This part closes the front of a drink lane, stops the cans and clips the lane to a rail. Labels must show through. Measure from the track's front end, its centreline and the shelf.

- **Track:** two channels centred 20.5 mm each side, 17.6 mm wide, 1.2 to 10.8 mm high; 5 mm holes in their 1.2 mm floors, 7 mm in. Roller cages start 11 mm in and must stay in.
- **Pusher runners**, 20.5 mm wide and 7.4 to 10.5 mm high, stop against it at the track's end.
- **Rail:** bead 5 mm wide, 5.2 to 7 mm high, centred 11.5 mm ahead, over a strip 1.5 mm high. The clip must slide by hand, yet stay put.
- **Cans:** 66 mm across, 122 mm tall, standing at 12.5 mm. They lift out below a shelf at 180 mm.
- **Side room:** 47 mm at the rail.

Loads are 8.8 N always and 60 N from a hand. We need 250,000 a year, for use at 0 to 5 °C.

A clear wall and springy clip fingers in one piece point to polycarbonate, moulded in a polished two-plate tool.

The wall is 2.5 mm thick, 44 mm wide and hollow to a 33.5 mm radius, so it centres a can. Its ears reach 40 mm, so a can lifted over them tops out at 162 mm. The middle dips to 21 mm. There, 60 N gives about 60 × 9 / (44 × 2.5² / 6) = 12 MPa, counted as a flat wall. Buttresses back the ears, whose tips remain the weak spot.

Two plugs, 10.5 mm long, fill the channels and shut the cages in. Ramped studs 0.8 mm deep snap into the floor holes and carry the push into the track.

On the rail, a stiff skirt faces two fingers 1.8 mm thick. The bead bends them by 0.3 mm, which costs 1.5 × 2350 × 0.3 × 1.8 / 14.4² = 9 MPa, low enough to last. Openings in the deck let the mould form the 0.5 mm barbs without slides.

The model, in FreeCAD:

```python
"""Front stop."""

import FreeCAD as App
import Part
from FreeCAD import Vector
from math import asin, cos, hypot, radians, sin, tan

DRAFT = 0.6  # degrees, on moulded walls
SLOPE = tan(radians(DRAFT))
PLAY = 0.25  # a side, in running and plug fits
EDGE_R = 0.5  # on the rims that a hand meets
DEPTH = 380
CAN_D = 66  # standard 12 oz can; its base ring is 50 across
CUP_R = CAN_D / 2 + 0.5
RAIL_T = 1.5
RIB_IN = 11
RIB_H = 7
BEAD_W, BEAD_T = 5, 1.8
RIB_Y = DEPTH / 2 - RIB_IN
DECK_T, SKIRT_T = 1.6, 1.6
PINCH = 0.3  # the bead bends each finger so far; the friction keeps the width that is set
BARB, BARB_W, BARB_Z = 0.5, 2, 1.9  # its back slopes at 45 degrees, so that a hand pulls the clip off
MOUTH_W, MOUTH_H, LEAD_IN = 6.4, 3, 30  # skirt and fingers flare to find the bead
SLOT_Y, FLEX = 1.2, 1.2  # the deck's edge beside the fingers, and the room behind them
FINGER_Y, PAD_Y = BEAD_W / 2 + PLAY, BEAD_W / 2 - PINCH
TRACK_L = 335
TRACK_H = 12
WALL = 1.2
ROW_X = 20.5
ROW_W = 20
TRACK_W = 2 * ROW_X + ROW_W
ROOM_W, ROOM_TOP = ROW_W - 2 * WALL, TRACK_H - WALL  # inside a roller channel
STUD_IN = 7
DECK_W, DECK_L, BAR_T = 44, 18, 2
UNDER_Z = TRACK_H - DECK_T
END_FINGER_T, END_ROOT_X, END_TIP_X, CHEEK_T = 1.8, 16, 0.6, 2
END_BARB_X = END_TIP_X + BARB_W / 2
PLUG_L, PLUG_T = 10.5, 1.6
PLUG_LEAD = 0.8  # chamfers that lead it into the sawn end
STUD_D, STUD_H = 4.4, 0.8
END_RIB_Y = TRACK_L / 2 - RIB_Y
STOP_Y, STOP_T, STOP_H, EAR_R, STOP_BLEND = 15, 2.5, 40, 2, 1.2
BUTTRESS_Y, BUTTRESS_LEAN = 17, 19
SCOOP_W, SCOOP_H, SCOOP_Z = 33, 20, 21


def beyond(origin, normal):
    """A big block on the normal's side of a plane."""
    block = Part.makeBox(200, 200, 200, Vector(-100, -100, 0))
    block.Placement = App.Placement(origin, App.Rotation(Vector(0, 0, 1), normal))
    return block


def drafted(width, y0, y1, z0, z1, x=0):
    """A block that is full size at z0 and narrows by the draft toward z1."""
    height = abs(z1 - z0)
    lean = height * SLOPE
    half_x, half_y = width / 2, (y1 - y0) / 2
    block = Part.makeWedge(
        -half_x, 0, -half_y, -half_y + lean, -half_x + lean,
        half_x, height, half_y, half_y - lean, half_x - lean,
    )
    block.Placement = App.Placement(
        Vector(x, (y0 + y1) / 2, z0), App.Rotation(Vector(0, 1, 0), Vector(0, 0, z1 - z0))
    )
    return block


def drafted_pair(width, y0, y1, z0, z1, x):
    """Two drafted blocks, at -x and x."""
    return drafted(width, y0, y1, z0, z1, -x).fuse(drafted(width, y0, y1, z0, z1, x))


def across(points, width):
    """A prism along x, centred on x = 0, with its corners at the (y, z) points."""
    corners = [Vector(-width / 2, y, z) for y, z in points]
    return Part.Face(Part.makePolygon(corners + corners[:1])).extrude(Vector(width, 0, 0))


def cupped(side, thickness, low, high):
    """A wall through the origin, curved round a can that stands toward side * y."""
    lean = (high - low) * SLOPE
    profile = Part.makePolygon([
        Vector(CUP_R, 0, low),
        Vector(CUP_R + thickness, 0, low),
        Vector(CUP_R + thickness - lean, 0, high),
        Vector(CUP_R + lean, 0, high),
        Vector(CUP_R, 0, low),
    ])
    ring = Part.Face(profile).revolve(Vector(0, 0, 0), Vector(0, 0, -side), 180)
    return ring.translated(Vector(0, side * CUP_R, 0))


def blend(side, thickness, radius):
    """The coves on both sides of a cupped wall's foot, at the height of the track's top."""
    span = thickness + 2 * radius - PLAY
    middle, top = CUP_R + thickness / 2, TRACK_H + radius
    left, right = middle - span / 2, middle + span / 2
    bend = radius * cos(radians(45))
    base = Part.makePolygon([
        Vector(left, 0, TRACK_H),
        Vector(left, 0, TRACK_H - WALL),
        Vector(right, 0, TRACK_H - WALL),
        Vector(right, 0, TRACK_H),
    ])
    right_cove = Part.Arc(
        Vector(right, 0, TRACK_H), Vector(right - bend, 0, top - bend), Vector(right - radius, 0, top)
    )
    ridge = Part.LineSegment(Vector(right - radius, 0, top), Vector(left + radius, 0, top))
    left_cove = Part.Arc(
        Vector(left + radius, 0, top), Vector(left + bend, 0, top - bend), Vector(left, 0, TRACK_H)
    )
    profile = Part.Wire([base, right_cove.toShape(), ridge.toShape(), left_cove.toShape()])
    ring = Part.Face(profile).revolve(Vector(0, 0, 0), Vector(0, 0, -side), 180)
    return ring.translated(Vector(0, side * CUP_R, 0))


def bead_lean(top):
    """The draft from a deck down to the bead."""
    return (top - RIB_H + BEAD_T / 2) * SLOPE


def over_barbs(x, face, top):
    """The room above the barbs at -x and x, which blades of the mould fill. The bead bears on y = face."""
    room = drafted_pair(BARB_W, SLOT_Y, face + bead_lean(top), top, BARB_Z, x)
    return room.common(beyond(Vector(0, face, RIB_H - BEAD_T), Vector(0, -1, 1)))


def pads(x, face, top):
    """Two ribs at -x and x that stand out from a wall to y = face."""
    return drafted_pair(BARB_W, face - bead_lean(top), FINGER_Y + PLAY, top, BARB_Z, x)


def mouth():
    """The flared way in for the bead, under a clip."""
    width = MOUTH_W + 2 * (BARB_Z - RAIL_T) * tan(radians(LEAD_IN))
    height = MOUTH_H + BARB_Z - RAIL_T
    top_y = width / 2 - height * tan(radians(LEAD_IN))
    return across(
        [(-width / 2, RAIL_T), (width / 2, RAIL_T), (top_y, RAIL_T + height), (-top_y, RAIL_T + height)],
        2 * DECK_W,
    )


def saddle(width, outer, inner, top):
    """A deck from y = outer to inner over a rib on y = 0, with the skirt that stands on the rail."""
    deck = Part.makeBox(width, inner - outer, DECK_T, Vector(-width / 2, outer, top - DECK_T))
    return deck.fuse(
        drafted(width, -BEAD_W / 2 - SKIRT_T, -BEAD_W / 2 + bead_lean(top - DECK_T), top - DECK_T, RAIL_T)
    )


def plug():
    """Fills the end of a roller channel and shuts the cage in. It rides between floor and lips."""
    width = ROOM_W - 2 * PLAY
    up = Vector(0, 0, 1)
    body = drafted(width, -BAR_T / 2, PLUG_L, WALL, ROOM_TOP - PLAY)
    for side in (-1, 1):
        body = body.cut(
            beyond(Vector(side * width / 2, PLUG_L - PLUG_LEAD, WALL), Vector(side, 1, hypot(1, 1) * SLOPE))
        )
    body = body.cut(beyond(Vector(0, PLUG_L - PLUG_LEAD, ROOM_TOP - PLAY), Vector(0, 1, 1)))

    # The hollow, with round corners at its far end
    floor = WALL + PLUG_T
    depth = ROOM_TOP - floor
    hollow = drafted(width - 2 * PLUG_T, -BAR_T, PLUG_L - PLUG_T, ROOM_TOP, floor)
    for side, turn in ((1, 0), (-1, 90)):
        centre = Vector(side * (width / 2 - PLUG_T - PLUG_LEAD), PLUG_L - PLUG_T - PLUG_LEAD, floor)
        square = Part.makeBox(2 * PLUG_LEAD, 2 * PLUG_LEAD, depth, centre)
        corner = Part.makeCone(PLUG_LEAD - depth * SLOPE, PLUG_LEAD, depth, centre, up, 90)
        hollow = hollow.cut(square.rotated(centre, up, turn)).fuse(corner.rotated(centre, up, turn))
    body = body.cut(hollow.removeSplitter())

    # The stud's ramp springs the track's floor aside until it snaps into its hole
    # The cylinder's seam lies where the ramp runs out
    stud = (
        Part.makeCylinder(STUD_D / 2, STUD_H, Vector(0, STUD_IN, WALL - STUD_H))
        .rotated(Vector(0, STUD_IN, 0), up, 90)
        .common(beyond(Vector(0, STUD_IN + STUD_D / 2, WALL), Vector(0, -STUD_H, STUD_D / 2)))
    )
    return body.fuse(stud)


def slit(y0, y1):
    """A round-ended slit through the deck, from y0 to y1."""
    y, x = (y0 + y1) / 2, END_ROOT_X - (y1 - y0) / 2
    a, b = Vector(-x, y0, UNDER_Z), Vector(x, y0, UNDER_Z)
    c, d = Vector(x, y1, UNDER_Z), Vector(-x, y1, UNDER_Z)
    wire = Part.Wire([
        Part.LineSegment(a, b).toShape(),
        Part.Arc(b, Vector(END_ROOT_X, y, UNDER_Z), c).toShape(),
        Part.LineSegment(c, d).toShape(),
        Part.Arc(d, Vector(-END_ROOT_X, y, UNDER_Z), a).toShape(),
    ])
    return Part.Face(wire).extrude(Vector(0, 0, DECK_T))


def lane_end():
    """The rail clip, the cross bar and the plugs. The track's end lies on y = 0, the track toward +y."""
    lean, bar_y = (TRACK_H - WALL) * SLOPE, -BAR_T / 2 - END_RIB_Y
    back, reach = FINGER_Y + END_FINGER_T, END_ROOT_X + CHEEK_T / 2 - END_TIP_X
    clip = saddle(DECK_W, -DECK_L - END_RIB_Y, bar_y, TRACK_H)
    # The fingers reach from the inner cheeks to the middle, between two round-ended slits
    for y0, y1 in ((SLOT_Y, FINGER_Y), (back, back + FLEX)):
        clip = clip.cut(slit(y0, y1))
    gap_x = END_ROOT_X - FLEX
    clip = clip.cut(Part.makeBox(2 * gap_x, END_FINGER_T, DECK_T, Vector(-gap_x, FINGER_Y, UNDER_Z)))
    for side in (-1, 1):
        clip = clip.fuse(drafted(reach, FINGER_Y, back, TRACK_H, BARB_Z, side * (END_TIP_X + reach / 2)))
        # Two cheeks under the deck tie the skirt to the cross bar
        for x in (END_ROOT_X + CHEEK_T / 2, (DECK_W - CHEEK_T) / 2):
            clip = clip.fuse(drafted(CHEEK_T, FINGER_Y, bar_y, UNDER_Z, BARB_Z, side * x))
            clip = clip.fuse(
                drafted(CHEEK_T, -BEAD_W / 2 - SKIRT_T / 2, bar_y, UNDER_Z, RIB_H + 2 * PLAY, side * x)
            )
    clip = (
        clip.fuse(pads(END_BARB_X, PAD_Y - BARB, TRACK_H))
        .removeSplitter()
        .cut(over_barbs(END_BARB_X, PAD_Y, TRACK_H))
        .cut(mouth())
    )
    end = across([(-BAR_T, WALL), (0, WALL), (-lean, TRACK_H), (-BAR_T - lean, TRACK_H)], TRACK_W)
    end = end.fuse(clip.translated(Vector(0, END_RIB_Y, 0)))
    for x in (-ROW_X, ROW_X):
        end = end.fuse(plug().translated(Vector(x, 0, 0)))
    return end.removeSplitter()


# Where each ear's inner round meets the scoop's ellipse, as an angle below the ellipse's centre
scoop_r, scoop_top = SCOOP_W / 2, SCOOP_Z + SCOOP_H
dip = 0
for _ in range(20):
    norm = hypot(scoop_r * sin(dip), SCOOP_H * cos(dip))
    dip = asin((scoop_top - STOP_H + EAR_R) / (SCOOP_H + EAR_R * scoop_r / norm))
scoop_x, scoop_z = scoop_r * cos(dip), scoop_top - SCOOP_H * sin(dip)
ear_x = scoop_x + EAR_R * SCOOP_H * cos(dip) / norm

# Where its outer round meets the top and the drafted side
corner_x = DECK_W / 2 - (STOP_H - TRACK_H) * SLOPE
setback = EAR_R / tan(radians(45 + DRAFT / 2))
top_x = corner_x - setback
side_x, side_z = corner_x + setback * sin(radians(DRAFT)), STOP_H - setback * cos(radians(DRAFT))


def ear_round(start, end, x):
    """An ear's round from start to end, with its centre at x."""
    centre = Vector(x, 0, STOP_H - EAR_R)
    toward = (start - centre) + (end - centre)
    toward.normalize()
    return Part.Arc(start, centre + toward * EAR_R, end).toShape()


def flank(side):
    """The outline's edges from the foot over one ear to the scoop."""
    low = Vector(side * DECK_W / 2, 0, TRACK_H)
    shoulder = Vector(side * side_x, 0, side_z)
    outer = Vector(side * top_x, 0, STOP_H)
    inner = Vector(side * ear_x, 0, STOP_H)
    rim = Vector(side * scoop_x, 0, scoop_z)
    return [
        Part.LineSegment(low, shoulder).toShape(),
        ear_round(shoulder, outer, side * top_x),
        Part.LineSegment(outer, inner).toShape(),
        ear_round(inner, rim, side * ear_x),
    ]


# The wall's outline from the front, with round ears beside the scoop
ellipse = Part.Ellipse(
    Vector(0, 0, scoop_top + SCOOP_H), Vector(scoop_r, 0, scoop_top), Vector(0, 0, scoop_top)
)
scoop = Part.ArcOfEllipse(ellipse, radians(90) + dip, radians(270) - dip).toShape()
base = Part.LineSegment(Vector(DECK_W / 2, 0, TRACK_H), Vector(-DECK_W / 2, 0, TRACK_H)).toShape()
outline = Part.Face(Part.Wire(flank(-1) + [scoop] + flank(1)[::-1] + [base]))
wall = (
    cupped(1, STOP_T, TRACK_H, STOP_H)
    .translated(Vector(0, -STOP_Y, 0))
    .common(outline.extrude(Vector(0, -DECK_L, 0)))
)
# The edges of the two curved faces, but for those at the foot
rims = [
    edge
    for face in wall.Faces
    if isinstance(face.Surface, Part.Cone)
    for edge in face.Edges
    if edge.CenterOfMass.z > TRACK_H + EDGE_R
]
wall = wall.makeFillet(EDGE_R, rims)

# A buttress in front of each ear, over the cheek
buttresses = (
    drafted_pair(STOP_T, -DECK_L, 0, TRACK_H, STOP_H, DECK_W / 2 - STOP_T / 2 - EDGE_R)
    .cut(Part.makeCylinder(CUP_R + STOP_T / 2, 2 * STOP_H, Vector(0, CUP_R - STOP_Y, 0)))
    .common(beyond(Vector(0, -BUTTRESS_Y, TRACK_H), Vector(0, 1, -tan(radians(BUTTRESS_LEAN)))))
)
foot = (
    blend(1, STOP_T, STOP_BLEND)
    .translated(Vector(0, -STOP_Y, 0))
    .fuse(buttresses)
    .common(drafted(DECK_W, -DECK_L, 0, TRACK_H, STOP_H))
)

result = wall.fuse(foot).fuse(lane_end()).removeSplitter()
Part.show(result)
```
